A steel ball nut, 22 mm in diameter and 30 mm long, lies against a shoulder deep in the bore of an aluminium carriage. Your part clamps it there.

Depths are from the carriage's end face. The bore starts with an M24 x 1 thread 10 mm deep, continues at 23 mm diameter to 12 mm, and then at 22 mm. The nut's near face lies 35 mm deep. A 12 mm ball screw turns through the middle and needs 1 mm all round. An M3 set screw bears on the part from the side, 25 mm deep. At the end of travel a soft stop meets the end face, so nothing may stand out of it.

The nut carries 2,540 N either way and must not lift between 20 and 60 °C. The part must be tightened from the open end. 600 are needed yearly.

The nut lies deep, so the clamp is a long threaded sleeve: 35 mm, flush with the end face, with a 14 mm bore for the screw.

Heat decides the material. Between 20 and 60 °C aluminium outgrows steel by 12 x 10⁻⁶ x 40 of its length. With an aluminium sleeve only the 30 mm nut lags, by 0.014 mm. A steel sleeve would lag too and about double that. So it is turned from 6061-T6.

I tighten it to 30 Nm, which at a friction of 0.14 gives about 9 kN. The shank, 21.8 mm outside, then carries 41 MPa. How much is left at 60 °C is to be tested.

Only the last 8 mm are threaded; the plain shank guides the nose and takes the set screw. Four pin holes, 2.5 mm wide and 4 mm deep, serve the spanner without adding length.

The model, in CadQuery:

```python
"""Nut sleeve. Its nose, on z = 0, clamps the ball nut; a pin socket tightens it to 30 N m. It is aluminium, and grows with the carriage when warm."""

import math
import cadquery as cq

LEAD_IN = 0.5
DRILL_POINT = 118
CARRIAGE_L = 100
NUT_L = 30
SLEEVE_THREAD, SLEEVE_THREAD_L, SLEEVE_D, SLEEVE_R = 24, 8, 21.8, 9.25
SLEEVE_PIN_D, SLEEVE_PIN_DEPTH = 2.5, 4
SLEEVE_L = (CARRIAGE_L - NUT_L) / 2
SLEEVE_PINS = 4
SCREW_WAY = 14


def turned(points):
    """A turned shape about z, from (diameter, z)."""
    return (
        cq.Workplane("XZ")
        .polyline([(d / 2, z) for d, z in points])
        .close()
        .revolve(360, (0, 0, 0), (0, 1, 0))
    )


def point_length(d):
    return d / 2 / math.tan(math.radians(DRILL_POINT / 2))


start, root = SLEEVE_L - SLEEVE_THREAD_L, (SLEEVE_THREAD - SLEEVE_D) / 2
sleeve = turned([
    (SCREW_WAY, 0),
    (SLEEVE_D - 2 * LEAD_IN, 0),
    (SLEEVE_D, LEAD_IN),
    (SLEEVE_D, start),
    (SLEEVE_THREAD, start + root),
    (SLEEVE_THREAD, SLEEVE_L - LEAD_IN),
    (SLEEVE_THREAD - 2 * LEAD_IN, SLEEVE_L),
    (SCREW_WAY, SLEEVE_L),
])

pin_hole = turned([
    (0, 0),
    (SLEEVE_PIN_D, 0),
    (SLEEVE_PIN_D, -SLEEVE_PIN_DEPTH),
    (0, -SLEEVE_PIN_DEPTH - point_length(SLEEVE_PIN_D)),
]).translate((SLEEVE_R, 0, SLEEVE_L))

for i in range(SLEEVE_PINS):
    sleeve = sleeve.cut(pin_hole.rotate((0, 0, 0), (0, 0, 1), i * 360 / SLEEVE_PINS))

result = sleeve
```
